Please design the wheel that feeds the last pinion of a steering servo. At stall it carries 2.5 N·m, with shocks from the road wheels, in grease.

Measure from its lower face, on its own axis. The driving pinion stands 15 mm away: 12 teeth, module 0.5, 20°, shift +0.4, toothed from z = -0.6 to 2.5. The wheel sits on the last pinion, a hardened piece with 15 teeth of module 0.6 and shift +0.35, turned down to 9.7 mm from z = 0 to 2.5.

On the side away from the driver, the output shaft has a 9 mm collar, its axis 17.1 mm from ours. A gear turns below z = -0.6, and a bearing begins at z = 2.8. Two 9 mm bushes, one on our axis and one on the driver's, begin at z = 2.6. Yearly need: 10,000.

Between the gear below and the bushes above there are 3.2 mm, so the wheel is a flat disc 2.5 mm thick, as long as its seat. That leaves 0.1 mm under the bushes.

The centre distance sets 2 x 15 / 0.5 - 12 = 48 teeth. With a shift of -0.4 the tips measure 24.6 mm, which leaves 17.1 - 12.3 - 4.5 = 0.3 mm to the shaft's collar.

The tooth force is 2.5 / 0.012 = 208 N. Over 2.5 mm of face at module 0.5 that is 166 MPa, or some 420 MPa at the root with a form factor of 0.4. Case-hardened 16MnCr5 bears it.

The torque leaves through a broached socket shaped to the pinion's own teeth, so it doesn't rely on friction. Only the tips are tight, by 0.02 mm; tight flanks as well would load the hardened wheel toward cracking. The order is turning, broaching, hobbing, hardening, then grinding both faces.

The model, in CadQuery:

```python
"""Third wheel."""

import math
import cadquery as cq

MESH = [(0.3, 13, 81, 0.4), (0.4, 13, 62, 0.35), (0.5, 12, 48, 0.4), (0.6, 15, 42, 0.35)]
PRESSURE_ANGLE = 20
BACKLASH = {0.3: 0.04, 0.4: 0.04, 0.5: 0.025, 0.6: 0.02}
PINION = [(m, z1, x) for m, z1, _, x in MESH]
WHEEL = [(m, z2, -x) for m, _, z2, x in MESH]
Z_WHEEL = {1: (36.7, 38.1), 2: (38.6, 40.3), 3: (46.5, 49), 4: (38.7, 45.9)}  # faces that pass each other clear all end play
STUB_D = {1: 5.7, 2: 6.6, 3: 9.7}  # the pinions' teeth are turned down to a serration
SOCKET_D = {1: 4.9, 2: 5.6, 3: 8.5}  # the wheels' bores before broaching
PRESS = 0.02


def span(heights):
    return heights[1] - heights[0]


def polar(r, angle):
    return r * math.cos(angle), r * math.sin(angle)


def tip_d(module, teeth, shift):
    return module * (teeth + 2 + 2 * shift)


def root_d(module, teeth, shift):
    return module * (teeth - 2.5 + 2 * shift)


def half_tooth(r, module, teeth, shift, thinning):
    """Half the angle that an involute tooth takes at radius r."""
    a = math.radians(PRESSURE_ANGLE)
    b = math.acos(min(module * teeth / 2 * math.cos(a) / r, 1))
    return (math.pi / 2 + 2 * shift * math.tan(a) - thinning / module) / teeth + math.tan(a) - a - math.tan(b) + b


def toothed(gear):
    """Outline of an involute gear with round roots and a tooth on +x."""
    module, teeth, _ = gear
    root, tip, pitch = root_d(*gear) / 2, tip_d(*gear) / 2, 2 * math.pi / teeth
    heel = root + module / 4
    foot = max(heel, module * teeth / 2 * math.cos(math.radians(PRESSURE_ANGLE)))
    middle = (foot + tip) / 2
    a_foot, a_middle, a_tip = (half_tooth(r, *gear, BACKLASH[module]) for r in (foot, middle, tip))
    outline = cq.Workplane("XY").moveTo(*polar(heel, -a_foot))
    for k in range(teeth):
        a = k * pitch
        if foot > heel:
            outline = outline.lineTo(*polar(foot, a - a_foot))
        outline = (
            outline.threePointArc(polar(middle, a - a_middle), polar(tip, a - a_tip))
            .threePointArc(polar(tip, a), polar(tip, a + a_tip))
            .threePointArc(polar(middle, a + a_middle), polar(foot, a + a_foot))
        )
        if foot > heel:
            outline = outline.lineTo(*polar(heel, a + a_foot))
        outline = outline.threePointArc(polar(root, a + pitch / 2), polar(heel, a + pitch - a_foot))
    return outline.close()


def socket(n):
    """The broached socket of wheel n, tight on the tips of its pinion's stub teeth, and size for size on their flanks."""
    height = span(Z_WHEEL[n])
    return (
        toothed(PINION[n])
        .extrude(height)
        .intersect(cq.Workplane("XY").circle((STUB_D[n] - PRESS) / 2).extrude(height))
        .union(cq.Workplane("XY").circle(SOCKET_D[n] / 2).extrude(height))
    )


n = 3

result = toothed(WHEEL[n - 1]).extrude(span(Z_WHEEL[n])).cut(socket(n))
```
